- Holds the left side of a small video camera inside a metal cage, and lets its tilt be set.
- Datum: the camera's upper side screw; positions are (aft, up) in mm.
- The camera has two M2 threads, 4 deep, the second 5.3 below the first. Screw heads are 3.5 across and 1.3 high. The camera turns about the upper screw, at least from 15° to 35° upward.
- The cage wall begins 2.2 outboard of the camera's side and is 5.2 thick. Its window has corners at (−11.5, −5.7), (−4.8, 8.5), (30.5, 9.5), (7.5, −3.9), (4.5, −10.9) and (−3, −10.9).
- A silicone sleeve about 1 thick must fit between this part and the window.
- A 20 N push on the lens, half of it on this side, must not unseat the camera.
- 1,000 a year, outdoors.

If the plate only lay against the cage wall, a push on the lens would slide it off its rubber. So it is 4 mm thick: it crosses the 2.2 mm gap and reaches 1.8 mm into the window. Its outline follows the front part of the window, about 1.2 mm inside the window's edges to leave room for the silicone, and ends short of the window's rear. A push then squeezes the sleeve and has nowhere else to go.

It is routed from phenolic laminate with a 2 mm cutter. A 2.3 mm hole takes the upper screw, and a curved slot of the same width, at 5.3 mm radius, takes the lower one. The slot's ends stop the tilt at 10° and 40°.

Both screw ways are widened to 4.2 mm over the outer 1.5 mm of thickness. The heads sink just below the surface there, clear of the silicone, and 2.5 mm of laminate stays under them to clamp.

CAD program (build123d, mm):

```python
"""Left camera plate. x points aft, y up, and z outboard from the camera's side; the camera's upper screw is at CAMERA_PIVOT, not at the origin."""

import math
from build123d import *

M2_CLEAR = 2.3
CAMERA_PIVOT = (-97.5, 20.7)
CAMERA_RANGE = (10, 40)
CAMERA_SCREW_PITCH = 5.3
CAMERA_PLATE = [(-107.5, 15.5, 1.5), (-101.5, 28, 1.5), (-87.4, 28.4, 2), (-87.4, 19.7, 2), (-90.9, 17.6, 3), (-93.8, 11, 1.5), (-100.2, 11, 1.5)]
CAMERA_PLATE_T, CAMERA_SEAT_T, CAMERA_SEAT_W = 4, 2.5, 4.2


def rounded(corners, plane=Plane.XY):
    """A polygon whose corners (x, y, radius) are filleted."""
    points, arcs = [Vector(*c[:2]) for c in corners], []
    for k, (p, corner) in enumerate(zip(points, corners)):
        back, ahead = (points[k - 1] - p).normalized(), (points[(k + 1) % len(points)] - p).normalized()
        radius, half = corner[2] if len(corner) > 2 else 0, math.radians(back.get_angle(ahead)) / 2
        if radius and half < 1.565:
            leg = radius / math.tan(half)
            arcs.append((p + back * leg, p + (back + ahead).normalized() * (radius / math.sin(half) - radius), p + ahead * leg))
        else:
            arcs.append((p,))
    edges = []
    for before, arc, p, q in zip(arcs[-1:] + arcs, arcs, points[-1:] + points, points):
        assert (arc[0] - before[-1]).dot(q - p) > 0, f"the fillets at {p} and {q} overlap"
        edges += [Edge.make_line(before[-1], arc[0])] + [Edge.make_three_point_arc(*arc) for _ in arc[2:]]
    with BuildSketch(plane) as sketch:
        add(Face(Wire(edges)))
    return sketch.sketch


def along(at, angle, u, v):
    """The point that lies u from a place in the direction of the angle, and v across it."""
    a = math.radians(angle)
    return at[0] + u * math.cos(a) - v * math.sin(a), at[1] + u * math.sin(a) + v * math.cos(a)


def clamp_screw_at(tilt):
    """Where the camera's lower screw stands at that tilt."""
    return along(CAMERA_PIVOT, -90 - tilt, CAMERA_SCREW_PITCH, 0)


def screw_ways(width, plane=Plane.XY):
    """A hole for the pivot screw, and a curved slot for the clamp screw, whose ends stop the tilt."""
    play = math.degrees((M2_CLEAR - 2) / 2 / CAMERA_SCREW_PITCH)
    low, high = CAMERA_RANGE[0] + play, CAMERA_RANGE[1] - play
    with BuildSketch(plane) as sketch:
        with Locations(CAMERA_PIVOT):
            Circle(width / 2)
        SlotArc(Edge.make_three_point_arc(*[clamp_screw_at(t) for t in (low, (low + high) / 2, high)]), width)
    return sketch.sketch


hand = 1

with BuildPart() as part:
    extrude(rounded(CAMERA_PLATE), CAMERA_PLATE_T)
    extrude(screw_ways(M2_CLEAR), CAMERA_PLATE_T, mode=Mode.SUBTRACT)
    extrude(screw_ways(CAMERA_SEAT_W, Plane.XY.offset(CAMERA_SEAT_T)), CAMERA_PLATE_T, mode=Mode.SUBTRACT)
    if hand < 0:
        mirror(about=Plane.XZ, mode=Mode.REPLACE)

result = part.part
```
